A honing guide needs a bar that presses a blade up against a fixed jaw. Two M5 studs hang the bar from the jaw and pull it up with 360 N each. Worst case is a 6 mm wide chisel at the middle.

Datum: on the clamping face, midway between the studs; x towards the cutting edge, z up.

- Studs at x = 0, y = ±40. Each has a knurled neck, 5.2 mm diameter and 3 mm long, to be pressed in from below, and a head 8 mm across and 1.5 mm high.
- With the clamp fully open, the roller sweeps a 9.8 mm radius about x = −14.2, z = −17.1, over y = ±29.
- Also when open, the stone's surface passes through x = 6, z = −3.4, rising 30° towards the edge. At the steepest setting it passes through x = 8.2, z = 0, rising 54°.

Touch neither. Expect water, oil and grit. We build 6,000 guides a year, with one bar in each.

Stone and roller leave a roughly triangular space, so the section follows it. The front is 2.3 mm deep and falls away at 54°, then at 30°; the back is hollowed to a 10.2 mm radius, 0.4 mm clear of the roller. The belly hangs 9 mm deep at the middle, where bending peaks, and rises towards the ends. The 54° flat, 1.6 mm wide, lies parallel to the stone at the steepest setting. Without it, a sharp lower front edge clears the stone by only 0.07 mm there, and a powder coat of 0.06 to 0.1 mm uses that up. With it the gap is 0.49 mm. The coat takes up to 0.1 mm of this, and the studs' 0.3 mm of play in the jaw's holes up to 0.24 mm, which leaves about 0.15 mm.

The chisel bends the bar with about 360 N × 38.5 mm = 13.9 N m. I estimate 107 MPa, still to be tested. Zinc alloy ZA-8 yields near 290 MPa, a better margin than die-cast aluminium at about 160 MPa. Zinc creeps, so a narrow chisel shouldn't stay clamped for weeks.

The bar is die-cast, parted at the clamping face, with 2° of draft. Three narrow pockets, 4 mm deep, even out the walls and leave a broad land on each side to grip the blade. The 5.1 mm stud holes are drilled in a jig, and the heads sink into 8.5 mm seats. Powder coat protects it.

The part in CadQuery (millimetres):

```python
"""Clamp bar. Deepest and widest at its middle, cut away in front to clear the stone and behind to clear the roller. As cast its stud holes are shut."""

import math
import cadquery as cq

SLOPE, RANGE_PITCH = 35, 10.5  # the jaw sets at three places, 10.5 mm apart, along a 35 degree slope above the roller
SIN, COS = (f(math.radians(SLOPE)) for f in (math.sin, math.cos))
DRAFT = 2
STUD_Y = 40
CORE_RIB = 3
SHAFT_X, SHAFT_Z = -31.4, -17.1
BAR_HALF, BAR_REAR, BAR_FRONT, BAR_END = 47, -7.6, 6, 6
BAR_DEEP, BAR_BOW, BAR_LIP, BAR_SLOPE = 9, 5.5, 3, 30  # fully open it clears the stone that rises at 30 degrees
BAR_EDGE, BAR_EDGE_SLOPE = 2.2, 54  # the lower front edge is cut off parallel to the stone at the steepest setting
BAR_CLEAR = 0.4  # from the roller's sweep, fully open, with the jaw set where the roller comes nearest
BAR_CORE_X, BAR_CORE_W, BAR_CORE_PITCH, BAR_CORE_DEEP = -4.6, 4, 22, 4  # narrow pockets leave two broad lands, which grip the blade and bear the bending
STUD_BORE = 5.1
STUD_GRIP = 3
STUD_HEAD_D = 8
OPENING = 12  # the nuts then still hold 5 mm of thread
ROLLER_D = 17.5
THROW = 1.05


def tan(degrees):
    return math.tan(math.radians(degrees))


def prism(points, half=60):
    """An (x, z) outline drawn across y."""
    return cq.Workplane("XZ").polyline(points).close().extrude(half, both=True)


def pocket(x, y, wide, long, deep):
    """A cored pocket, sunk from the top face."""
    outline = cq.Sketch().rect(wide, long).vertices().fillet(1.8)
    return (
        cq.Workplane("XY")
        .placeSketch(outline)
        .extrude(-deep, taper=6)
        .faces("<Z")
        .edges()
        .fillet(1)
        .translate((x, y, 0))
    )


def bar_side(y):
    """How deep the bar's belly hangs at y."""
    return BAR_DEEP - (BAR_DEEP - BAR_END) * (y / BAR_HALF) ** 2


cast = False

plan = (
    cq.Sketch()
    .arc((BAR_REAR, BAR_HALF - 0.5), (BAR_REAR - BAR_BOW, 0), (BAR_REAR, 0.5 - BAR_HALF))
    .segment((BAR_FRONT, -BAR_HALF - 1))
    .segment((BAR_FRONT, BAR_HALF + 1))
    .close()
    .assemble()
    .vertices()
    .fillet(1.2)
)
belly = (
    cq.Workplane("YZ")
    .moveTo(-50, -bar_side(-50))
    .threePointArc((0, -bar_side(0)), (50, -bar_side(50)))
    .lineTo(50, 1)
    .lineTo(-50, 1)
    .close()
    .extrude(15, both=True)
)
bar = cq.Workplane("XY").placeSketch(plan).extrude(-(BAR_DEEP + 1), taper=DRAFT).intersect(belly)

for lip, slope in ((BAR_LIP, BAR_SLOPE), (BAR_EDGE, BAR_EDGE_SLOPE)):
    bar = bar.cut(prism([*[(BAR_FRONT + x, x * tan(slope) - lip) for x in (1, -15)], (BAR_FRONT + 1, -20)]))

roller = (
    cq.Workplane("XZ")
    .center(SHAFT_X + 2 * RANGE_PITCH * COS, SHAFT_Z - 2 * RANGE_PITCH * SIN + OPENING)
    .circle(ROLLER_D / 2 + THROW + BAR_CLEAR)
    .extrude(BAR_HALF, both=True)
)
bar = bar.cut(roller)

for y in (-BAR_CORE_PITCH, 0, BAR_CORE_PITCH):
    bar = bar.cut(pocket(BAR_CORE_X, y, BAR_CORE_W, BAR_CORE_PITCH - CORE_RIB, BAR_CORE_DEEP))

head = (
    cq.Workplane("XZ")
    .moveTo(0, -STUD_GRIP)
    .lineTo(STUD_HEAD_D / 2 + 0.25, -STUD_GRIP)
    .lineTo(STUD_HEAD_D / 2 + 0.6, -STUD_GRIP - 5)
    .lineTo(0, -STUD_GRIP - 5)
    .close()
    .revolve(360, (0, 0), (0, 1))
)
for side in (1, -1):
    bar = bar.cut(head.translate((0, side * STUD_Y, 0)))
if not cast:
    bores = (
        cq.Workplane("XY")
        .pushPoints([(0, STUD_Y), (0, -STUD_Y)])
        .circle(STUD_BORE / 2)
        .extrude(-STUD_GRIP)
    )
    bar = bar.cut(bores)

result = bar
```
